A 1.6 kg battery slides sideways into a box on the robot and onto a plug-in connector. Your part keeps it pushed home while the robot drives over joints and kerbs. It is glued into a recess in the box's lid, 150 by 92 mm with 10 mm corners. The recess's floor is 8.5 mm from the battery's face when the lid is shut. That face is 149 by 91 mm. It has a central well of 90 by 64 mm, bridged by a handle 14 mm wide. Closing the lid must not need force, and the part must make up small differences between batteries. The box is dry inside but gets warm. Ten a year are needed.

Something soft has to fill an 8.5 mm gap and still push. I use a 12 mm foam sheet, which the closed lid squeezes by 3.5 mm, or 29%. A battery that sits a millimetre deeper is still held, with 2.5 mm of squeeze.

The pad is 140 by 82 mm with 8 mm corners. That leaves 5 mm all round in the recess, so it can spread when squeezed and is easy to place with glue on it. It reaches past the well on every side and presses on the battery's rim as well as on the handle.

A sideways jolt of 1 g asks 1.6 × 9.81 = 16 N, about 2.3 kPa over some 70 cm² of contact. The foam's grade must be checked for that at 21% squeeze, which is all that the deeper battery leaves, and after weeks squeezed in the warm, as foam takes a set and then pushes less. The outline is laser cut from sheet.

The model, in CadQuery:

```python
"""Battery pad."""

import cadquery as cq

PACK_L = 150
PACK_H = 92
FOAM_T = 12


def make_battery_pad():
    return (
        cq.Workplane("XY")
        .rect(PACK_L - 10, PACK_H - 10)
        .extrude(FOAM_T)
        .edges("|Z")
        .fillet(8)
    )


result = make_battery_pad()
```
